Users of a camera head read its pan angle through a small opening in the turning drum, and this part closes that opening and gives the mark to read against. The opening is 14 mm wide and 7 mm high with 1 mm corners, centred 12 mm above the tripod's face, in a round wall between radii of 42.15 and 44.67 mm; behind it the fixed scale stands at 41 mm radius, with a tick every 10°. It carries no load, is used indoors and is needed 3,000 times a year.

The scale has to be seen through it, so the material is clear acrylic, moulded to shape. The rim is 2.5 mm deep, and without draft the stiff acrylic would drag in the mould. So the rim has 1° all round, narrowing toward the inner face, which takes 0.04 mm off each side there.

The outline is 13.75 × 6.75 mm at the drum's surface, which leaves about 0.13 mm all round for glue, growing to at most 0.18 mm at the inner face. Both faces follow the drum: the inner one at 42.15 mm radius is flush with the wall and leaves more than 1 mm to the fixed scale, and the outer one lies up to 0.05 mm below the drum's surface, so that it doesn't stand proud.

Ticks 10° apart on a 41 mm radius are 7.2 mm apart, so at least one always shows in this width.

The index is a V-groove down the middle of the outer face, 0.3 mm deep and 0.6 mm wide. Being moulded in, it can't wear off like a printed line and needs no second operation.

The part in FreeCAD (millimetres):

```python
"""Pan window."""

from math import radians, tan

import FreeCAD as App
import Part
from FreeCAD import Vector

DRAFT = 0.6  # degrees, on the drum's wall; the window's rim has 1
SLOPE = tan(radians(DRAFT))
DRUM_R, DRUM_WALL = 44, 2.5
BOX_Z0 = 12
BOX_Z1 = 75.5
DRUM_R0 = DRUM_R + (BOX_Z1 - BOX_Z0) * SLOPE
WINDOW_W, WINDOW_H, WINDOW_Z = 14, 7, 12


def outline(points):
    return Part.Face(Part.makePolygon(points + points[:1]))


def rounded_rectangle(w, h, r, z):
    """A centred wire at height z."""
    x, y = w / 2 - r, h / 2 - r
    corners = [(x, y), (-x, y), (-x, -y), (x, -y)]
    arcs = [
        Part.makeCircle(r, Vector(cx, cy, z), Vector(0, 0, 1), 90 * i, 90 * (i + 1))
        for i, (cx, cy) in enumerate(corners)
    ]
    edges = []
    for i, arc in enumerate(arcs):
        following = arcs[(i + 1) % 4]
        edges += [arc, Part.makeLine(arc.Vertexes[-1].Point, following.Vertexes[0].Point)]
    return Part.Wire(edges)


def drum_inside(z):
    return DRUM_R - DRUM_WALL + (BOX_Z1 - 1 - z) * SLOPE


# the rim narrows from the drum's surface inward, to leave the mould
depth = 10
inset = depth * tan(radians(1))
w, h = WINDOW_W - 0.25, WINDOW_H - 0.25
part = Part.makeLoft(
    [
        rounded_rectangle(w, h, 1, 0),
        rounded_rectangle(w - 2 * inset, h - 2 * inset, 1 - inset, depth),
    ],
    True,
    True,
)
part.Placement = App.Placement(Vector(0, DRUM_R0, WINDOW_Z), App.Rotation(Vector(1, 0, 0), 90))
part = part.common(Part.makeCylinder(DRUM_R0 - 0.05, 20))
part = part.cut(Part.makeCylinder(drum_inside(WINDOW_Z), 20))

# the index line that the pan scale is read against
index_line = outline([
    Vector(0, DRUM_R0 - 0.35, 0),
    Vector(0.5, DRUM_R0 + 0.15, 0),
    Vector(-0.5, DRUM_R0 + 0.15, 0),
]).extrude(Vector(0, 0, 20))
part = part.cut(index_line)

result = part
Part.show(result)
```
